A load tray has a rim of 30 × 30 × 2 mm aluminium tube and stands on four posts. This piece joins two tubes and a post at the front left corner; turned half round, it also fits the rear right.

The datum is where the tubes' outer edges would meet, at the rim's underside; x right, y rearward, z up. One tube runs along x and starts at x = 108.6. The other runs along y and starts at y = 81.7.

The post's front face lies in the upright plane through (76, 0) and (0, 50), central between those points. Its head is 88 wide, 28.5 high and 8 thick. Behind that, a pad 12 high reaches 32 mm in from the plane, with M6 screws pointing up at ±35.5 mm, 21 mm in.

The post takes up to 400 N of load. With the crates centred in the tray, their corners stand 69 mm behind the plane. 100 a year.

Two tube ends and a post at odd angles meet here, and the post needs real thread. A mitred tube has only 2 mm of wall for an M6, so I mill the corner from solid 6061-T6, as high as the rim. Its two end faces are square to the tubes and butt against them for welding.

The outer face follows the post's plane, and the piece is 43 mm deep behind it, 26 mm short of centred crates. Two stepped pockets take the post. The lower one is 12 mm high for the pad, whose top carries the load. The shallower one, 28.7 mm high, lets the head sit flush. Both are 88.4 mm wide, which is 0.2 mm of play each side.

A cutter leaves round corners, so each pocket runs 6 mm deeper than the post and has a 5.5 mm radius; the post's square edges then fit. Over the pad pocket 18 mm of metal remains. The M6 holes go 13 mm into it and do not break through the top.

The model, in CadQuery:

```python
"""Tray corner B, in the post's frame: the origin lies midway between the brief's points (76, 0) and (0, 50), at the rim's underside.
x runs along the post's plane towards (76, 0), y square to it into the tray, z up."""

import math
import cadquery as cq

TRAY_X, TRAY_Y = 350, 500  # half width, half length
TRAY_BEVEL = (76, 50)
RIM = 30
CORNER_DEPTH = 43
CORNER_ANGLE = math.degrees(math.atan2(TRAY_BEVEL[1], TRAY_BEVEL[0]))
CORNER_MID = (TRAY_X - TRAY_BEVEL[0] / 2, TRAY_Y - TRAY_BEVEL[1] / 2)
HEAD_W, HEAD_H, HEAD_T = 88, 28.5, 8
PAD_H, PAD_DEPTH = 12, 32  # the head's step inside the tray corner
HEAD_PLAY, HEAD_POCKET_R = 0.2, 5.5
HEAD_SCREWS = [(-35.5, 21), (35.5, 21)]


def both_sides(half):
    """A half outline on +x and its mirror image, as one run of points."""
    return [*half, *[(-x, y) for x, y in reversed(half)]]


def octagon(x, y, bevel):
    half = [(x - bevel[0], -y), (x, bevel[1] - y), (x, y - bevel[1]), (x - bevel[0], y)]
    return both_sides(half)


def tray_octagon(inset, corner_inset):
    """The tray's outline, set in along the sides and at the corners."""
    s, c = math.sin(math.radians(CORNER_ANGLE)), math.cos(math.radians(CORNER_ANGLE))
    x, y = TRAY_X - inset, TRAY_Y - inset
    cut = (x - CORNER_MID[0]) * s + (y - CORNER_MID[1]) * c + corner_inset
    return octagon(x, y, (cut / s, cut / c))


# front right
CORNER = cq.Plane(
    origin=(CORNER_MID[0], -CORNER_MID[1], 0),
    xDir=(TRAY_BEVEL[0], TRAY_BEVEL[1], 0),
    normal=(0, 0, 1),
)


def tray_corner_outline(hand):
    """A corner piece in the post's frame; hand = -1 is its mirror image."""
    outer, inner = tray_octagon(0, 0), tray_octagon(RIM, CORNER_DEPTH)
    plan = [outer[0], outer[1], (TRAY_X, inner[1][1]), inner[1], inner[0], (inner[0][0], -TRAY_Y)]
    local = [CORNER.toLocalCoords(cq.Vector(x, y, 0)) for x, y in plan]
    return [(hand * p.x, p.y) for p in local]


def head_pocket(depth, height):
    """A pocket for a post's head, open to the corner face."""
    x = HEAD_W / 2 + HEAD_PLAY
    return (
        cq.Workplane("XY")
        .polyline(both_sides([(x, -10), (x, depth + HEAD_POCKET_R + 0.5)]))
        .close()
        .extrude(height)
        .edges("|Z and >Y")
        .fillet(HEAD_POCKET_R)
    )


CORNER_THREAD = 11
hand = -1

screw_holes = (
    cq.Workplane("XY", origin=(0, 0, PAD_H))
    .pushPoints(HEAD_SCREWS)
    .circle(3)
    .extrude(CORNER_THREAD + 2)
)

corner = (
    cq.Workplane("XY")
    .polyline(tray_corner_outline(hand))
    .close()
    .extrude(RIM)
    .cut(head_pocket(PAD_DEPTH, PAD_H))
    .cut(head_pocket(HEAD_T, HEAD_H + HEAD_PLAY))
    .cut(screw_holes)
)

result = corner
```
